- What it does: ties two rosewood legs of a small display stand together near the floor, so that neither can spread or fold alone.
- Datum: the flat inner face of one leg's knee. The other knee's face is 168 mm away, parallel to it.
- Each knee has a flat-bottomed hole, 5.5 mm across and 10 mm deep, square to the face.
- A second hole of the same size crosses it at right angles, on the side towards the middle of the stand. The axes meet 8.5 mm inside the face. The tenon in that hole keeps to its own side of the 45 degree plane through the crossing.
- Loads: a 50 N knock at mid-length, and pull or push along the axis when a foot is knocked.
- Indoors, in view, polished with the rest.
- 4,000 a year, from a shop that won't buy special cutters.

A knock at mid-length, with both ends held, gives 50 x 168 / 8 = 1,050 Nmm at each knee. That settles the tenon. At 5.4 mm across, with 0.1 mm of play for glue, its section modulus is 15.5 mm3 and it sees 68 MPa. Rosewood breaks at about 118, and it matches the legs.

The rod is plain 7 mm dowel, so only its ends need work. They are turned down to leave a 0.8 mm shoulder all round, and the shoulders are 168 mm apart to set the legs' spacing.

A square-ended tenon would have to stop at the crossing hole, 5.75 mm in. Mitred at 45 degrees, it is 8.2 mm long on its axis and 9.5 mm at its point, which gives more glue area. The mitre stops 0.3 mm short of the crossing, so that the shoulders close before the tenons touch. Both mitres face the same way, towards the middle of the stand. A 0.4 mm chamfer on the tips eases them into the holes.

The model, in CadQuery:

```python
"""Long stretcher. It lies along z with its middle at the origin, so that the knees' faces are at z = -84 and 84; y runs towards the middle of the stand."""

import cadquery as cq

LENGTH = 200
PLAY = 0.1  # comes off each tenon's diameter
END_ROOM = 0.5  # beyond each tenon's end, for spare glue
LEAD_IN = 0.4  # chamfer on the tenons
HOLE_D, HOLE_DEPTH = 5.5, 10  # two meet in each knee, for the stretchers' mitred tenons
KNEE_W = 16
LONG_D = 7
STRETCHER_INSET = 7.5
MITRE_ROOM = 0.3  # each tenon's mitre stops so far short of the holes' crossing, along its axis, so that the shoulders close
LONG_SPAN = LENGTH - 2 * KNEE_W
DOWEL_D, DOWEL_L, DOWEL_MITRE = HOLE_D - PLAY, HOLE_DEPTH - END_ROOM, KNEE_W - STRETCHER_INSET - MITRE_ROOM
diameter = LONG_D
span = LONG_SPAN

rod = (
    cq.Workplane("XY")
    .cylinder(span + 2 * DOWEL_L, DOWEL_D / 2)
    .faces("<Z or >Z")
    .edges()
    .chamfer(LEAD_IN)
    .union(cq.Workplane("XY").cylinder(span, diameter / 2))
)

# The tenons are mitred, to meet their neighbours inside the knees
mitre = (
    cq.Workplane("YZ", origin=(0, 0, span / 2 + DOWEL_MITRE))
    .polyline([(-DOWEL_D, DOWEL_D), (DOWEL_D, -DOWEL_D), (DOWEL_D, DOWEL_D)])
    .close()
    .extrude(DOWEL_D, both=True)
)
rod = rod.cut(mitre).cut(mitre.mirror("XY"))

result = rod
```
